Four of these hold a 3D printer's print head in front of a moving aluminium plate. Printers are rented out, and users grab the head.

- The plate is 4 mm thick, 6063-T6. The head's mounting face sits 11 mm in front of it.
- The head is fixed with M3 screws from the front, which may enter up to 7 mm.
- It must stay in the plate when the head is taken off and refitted many times, and must not turn with the screw.
- Nothing may stand proud of the plate's back. A bracket seats there, its edge 4 mm from the nearest standoff's axis.
- Worst load: 100 N from a hand at the tip of one standoff, in any direction.
- Quantity: 12,000 a year, for indoor use.

A round, tapped pillar at 12,000 a year is bar-lathe work. C360 brass cuts and taps cleanly, and nickel plating keeps it bright.

The pillar is 5.3 mm across and 11 mm long. With 100 N sideways at the tip, the root sees 100 × 11 / 14.6 = 75 MPa, well within what the brass bears. The M3 thread is 7 mm deep and the drill stops at 8.5 mm, so the root stays solid.

It is pressed in from the plate's back. A knurled band, 5.58 mm across, grips a 5.5 mm reamed hole and stops it turning. A 7 mm head, 0.6 mm thick, bears on a counterbore, so a forward pull does not rely on the press fit. The head lies 0.1 mm below the plate's back, and its 3.5 mm radius clears the bracket. A push backwards is held by the knurl alone, which needs a test.

The model, in CadQuery:

```python
"""Standoff."""

import math
import cadquery as cq

PITCH = {2: 0.4, 3: 0.5, 4: 0.7}
PLATE_T = 4
STANDOFF_D, STANDOFF_L = 5.3, 11
STANDOFF_HOLE, STANDOFF_HEAD, STANDOFF_THREAD, STANDOFF_DRILL = 5.5, 7, 7, 8.5
PRESS = 0.08
LEAD_IN = 0.3
HEAD_T = 0.6
HEAD_SEAT = 0.7


def drill_point(d):
    """Height of the 118 degree cone at the floor of a drilled hole."""
    return d / 2 / math.tan(math.radians(59))


def tapped_hole(size, thread, drilled, point=True):
    """A blind tapped hole that runs down from z = 0."""
    core = size - PITCH[size]
    return (
        cq.Workplane("XZ")
        .polyline([
            (0, 0),
            (0, -drilled - point * drill_point(core)),
            (core / 2, -drilled),
            (core / 2, -thread),
            (size / 2, -thread),
            (size / 2, 0),
        ])
        .close()
        .revolve(360, (0, 0, 0), (0, 1, 0))
    )


d = STANDOFF_D
length = STANDOFF_L
hole = STANDOFF_HOLE
head = STANDOFF_HEAD
size = 3
thread = STANDOFF_THREAD
drilled = STANDOFF_DRILL

band, neck = (hole + PRESS) / 2, HEAD_SEAT - PLATE_T
part = (
    cq.Workplane("XZ")
    .polyline([
        (0, length),
        (0, neck - HEAD_T),
        (head / 2, neck - HEAD_T),
        (head / 2, neck),
        (band, neck),
        (band, -LEAD_IN),
        (d / 2, 0),
        (d / 2, length),
    ])
    .close()
    .revolve(360, (0, 0, 0), (0, 1, 0))
    .cut(tapped_hole(size, thread, drilled).translate((0, 0, length)))
)

result = part
```
